We need the frame of a small line-following car, 500 a year. Datum: middle of the axle, x right, y forward.

It carries:
- two motor mounts underneath: M3 at (±63.7, ±9) and (±51.2, 0)
- a controller on M3 studs at (−20.3, −21.2), (31.8, −16.1), (31.8, 11.9), (−19.1, 27.1)
- a sensor bar underneath: M2 at (±35.5, 197.2); its plugs rise through x −10.7 to 17.3, y 195.9 to 198.5
- two caster stems, 12.5 mm across with crush ribs 13 mm across, at (±55.5, 194.4)
- a battery underneath, between the motors, with a 12 mm strap round it at y = −7
- a ribbon cable from bar to controller, tied down near the bar; motor wires pass through near x = ±25.

The wheels turn outside x = ±70.3. The car weighs up to 350 g, centred 24 mm ahead of the axle, and pupils lift it by the front. Teachers bolt on parts of their own. There is no money for a large tool. Indoor use.

Everything bolts to one level, so a flat sheet will do, and laser cutting needs no tool. I take 3 mm cast acrylic.

The rear deck is 135.4 mm wide, which leaves 2.6 mm to each wheel. A 40 mm neck runs forward to a crossbar for the casters and the sensor bar. Held level by the front, the neck is weakest at the two tie slots, where 26.8 mm remains: 3.43 N × 140 mm / 40 mm³ = 12 MPa, against about 70 MPa for acrylic.

Acrylic cracks from sharp inner corners, so the outline's have radii of 5 mm or more. Sharp ones in the neck's six slanted windows would be a weak spot that bends at every lift, so their corners are rounded to 2 mm, like those of the wire windows. The tie slots lie where the neck is weakest, and corners of 0.5 mm would be little better than sharp there, so their ends are fully round, 1.5 mm.

A notch in the nose, its floor at y = 194.4, lets the sensor plugs through. The caster holes are 12.7 mm, so the ribs bite 0.15 mm each. Two 9 x 17 mm windows pass the motor wires, and two slots take the strap. Rows of 3 mm holes and slots are left for the teachers' parts.

The model, in CadQuery:

```python
"""Chassis plate. z = 0 is its top face, 14 mm above the middle of the axle."""

import math
import cadquery as cq

PLATE_T = 3
HALF_WIDTH = 67.7
TAIL_Y, TAIL_NOTCH_Y = -41, -33.5
TAIL_NOTCH_X, EAR_X, EAR_R = 42, 47, 5
SHOULDER_Y, SHOULDER_R = 40, 5
TAPER_ANGLE, TAPER_R = 39.5, 86
NECK_HALF, NECK_R = 20, 8
BAR_REAR_Y, NOSE_Y, BAR_R = 176, 211.5, 9
NOSE_NOTCH_Y, NOSE_NOTCH_R = 194.4, 6
NOSE_NOTCH_X, NOSE_MOUTH_X, NOSE_MOUTH_R = 17.5, 33, 12
M3_CLEAR = 3.2
SPARE_D = 3
M3_FREE, M2_FREE = 3.4, 2.4  # ISO 273 medium, where two hole patterns must meet
BOLT_X, BOLT_Y, BOLT_INNER_X = 63.7, 9, 51.2
MOTOR_SLOT_X, MOTOR_SLOT_L = (45, 57.4), 6.4
NECK_SLOT_X, NECK_SLOT_Y, NECK_SLOT_L = 20.2, (55.5, 70.7), 7
ARC_SLOT_AT, ARC_SLOT_R, ARC_SLOT_ANGLE, ARC_SLOT_W = (23.2, 36), 9.5, 92, 4
WINDOW_Y, WINDOW_PITCH, WINDOW_COUNT = 57.5, 31.5, 3
WINDOW_INNER_X, WINDOW_OUTER_X, WINDOW_L, WINDOW_ANGLE, WINDOW_R = 1.5, 10, 10.5, 58, 2
TIE_SLOT_X, TIE_Y, TIE_SLOT_L = 7.7, 164.2, 6.6
SPARE_X, SPARE_Y = 31.3, (-20.6, 19.6)
MEGA_X, MEGA_Y, MEGA_HOLES = -49.3, -25.8, [(13.97, 2.54), (96.52, 2.54), (90.17, 50.8)]  # three of the holes of an Arduino Mega
CABLE_WINDOW_X, CABLE_WINDOW_W, CABLE_WINDOW_L = 25.5, 9, 17
STRAP_X = 13.5
STRAP_Y = -7
STRAP_W = 12
CASTER_X, CASTER_Y = 55.5, 194.4
CASTER_HOLE_D = 12.7
SENSOR_Y = 197.2
SENSOR_SCREW_X = 35.5
UNO_L = 68.58
UNO_HOLES = [(13.97, 2.54), (66.04, 7.62), (66.04, 35.56), (15.24, 50.8)]
UNO_X = -UNO_L / 2
UNO_Y = -23.7
SIDES = (-1, 1)
BOLTS = [(BOLT_X, -BOLT_Y), (BOLT_X, BOLT_Y), (BOLT_INNER_X, 0)]
SPACERS = [(UNO_X + x, UNO_Y + y) for x, y in UNO_HOLES]


def both_sides(points):
    return [(side * x, y) for x, y in points for side in SIDES]


def round_corners(body, corners):
    """Fillets the upright edge of the body at each (x, y, radius)."""
    for x, y, radius in corners:
        body = body.edges(cq.selectors.NearestToPointSelector((x, y, -PLATE_T / 2))).fillet(radius)
    return body


def arc_slot_point(radius, angle):
    a = math.radians(angle)
    return (ARC_SLOT_AT[0] + radius * math.cos(a), ARC_SLOT_AT[1] + radius * math.sin(a))


neck_y = SHOULDER_Y + (HALF_WIDTH - NECK_HALF) * math.tan(math.radians(TAPER_ANGLE))
right = [
    (TAIL_NOTCH_X, TAIL_NOTCH_Y, EAR_R), (EAR_X, TAIL_Y, EAR_R), (HALF_WIDTH, TAIL_Y, EAR_R),
    (HALF_WIDTH, SHOULDER_Y, SHOULDER_R), (NECK_HALF, neck_y, TAPER_R), (NECK_HALF, BAR_REAR_Y, NECK_R),
    (HALF_WIDTH, BAR_REAR_Y, BAR_R), (HALF_WIDTH, NOSE_Y, BAR_R),
    (NOSE_MOUTH_X, NOSE_Y, NOSE_MOUTH_R), (NOSE_NOTCH_X, NOSE_NOTCH_Y, NOSE_NOTCH_R),
]
corners = right + [(-x, y, radius) for x, y, radius in reversed(right)]
rake = (WINDOW_OUTER_X - WINDOW_INNER_X) * math.tan(math.radians(WINDOW_ANGLE))

plate = cq.Workplane("XY").polyline([corner[:2] for corner in corners]).close().extrude(-PLATE_T)
plate = round_corners(plate, corners)

# Windows and slots of the right half, mirrored to the left
window = (
    cq.Workplane("XY")
    .polyline([(WINDOW_OUTER_X, 0), (WINDOW_OUTER_X, WINDOW_L), (WINDOW_INNER_X, WINDOW_L + rake), (WINDOW_INNER_X, rake)])
    .close()
    .extrude(-PLATE_T)
    .edges("|Z")
    .fillet(WINDOW_R)  # acrylic cracks from sharp corners
)
cable_window = (
    cq.Workplane("XY")
    .center(CABLE_WINDOW_X, 0)
    .rect(CABLE_WINDOW_W, CABLE_WINDOW_L)
    .extrude(-PLATE_T)
    .edges("|Z")
    .fillet(2)
)
arc_inner_r, arc_outer_r = ARC_SLOT_R - ARC_SLOT_W / 2, ARC_SLOT_R + ARC_SLOT_W / 2
arc_end = ARC_SLOT_ANGLE / 2
openings = (
    cq.Workplane("XY")
    .moveTo(*arc_slot_point(arc_outer_r, -arc_end))
    .threePointArc(arc_slot_point(arc_outer_r, 0), arc_slot_point(arc_outer_r, arc_end))
    .tangentArcPoint(arc_slot_point(arc_inner_r, arc_end), relative=False)
    .threePointArc(arc_slot_point(arc_inner_r, 0), arc_slot_point(arc_inner_r, -arc_end))
    .tangentArcPoint(arc_slot_point(arc_outer_r, -arc_end), relative=False)
    .close()
    .extrude(-PLATE_T)
    .pushPoints([(NECK_SLOT_X, y) for y in NECK_SLOT_Y])
    .slot2D(NECK_SLOT_L, SPARE_D, 90)
    .extrude(-PLATE_T)
    .pushPoints([(x, side * BOLT_Y) for x in MOTOR_SLOT_X for side in SIDES])
    .slot2D(MOTOR_SLOT_L, SPARE_D)
    .extrude(-PLATE_T)
    .pushPoints([(TIE_SLOT_X, TIE_Y)])
    .slot2D(TIE_SLOT_L, SPARE_D)
    .extrude(-PLATE_T)
    .pushPoints([(STRAP_X, STRAP_Y)])
    .slot2D(STRAP_W + SPARE_D, SPARE_D, 90)
    .extrude(-PLATE_T)
    .union(cable_window)
)
for k in range(WINDOW_COUNT):
    openings = openings.union(window.translate((0, WINDOW_Y + k * WINDOW_PITCH, 0)))
plate = plate.cut(openings).cut(openings.mirror("YZ"))

result = (
    plate
    .pushPoints(both_sides(BOLTS + [(BOLT_X, 0)]))
    .hole(M3_CLEAR)
    .pushPoints(SPACERS)
    .hole(M3_FREE)
    .pushPoints([(MEGA_X + x, MEGA_Y + y) for x, y in MEGA_HOLES])
    .hole(SPARE_D)
    .pushPoints(both_sides([(BOLT_INNER_X, side * BOLT_Y) for side in SIDES] + [(SPARE_X, y) for y in SPARE_Y]))
    .hole(SPARE_D)
    .pushPoints(both_sides([(SENSOR_SCREW_X, SENSOR_Y)]))
    .hole(M2_FREE)
    .pushPoints(both_sides([(CASTER_X, CASTER_Y)]))
    .hole(CASTER_HOLE_D)
)
```
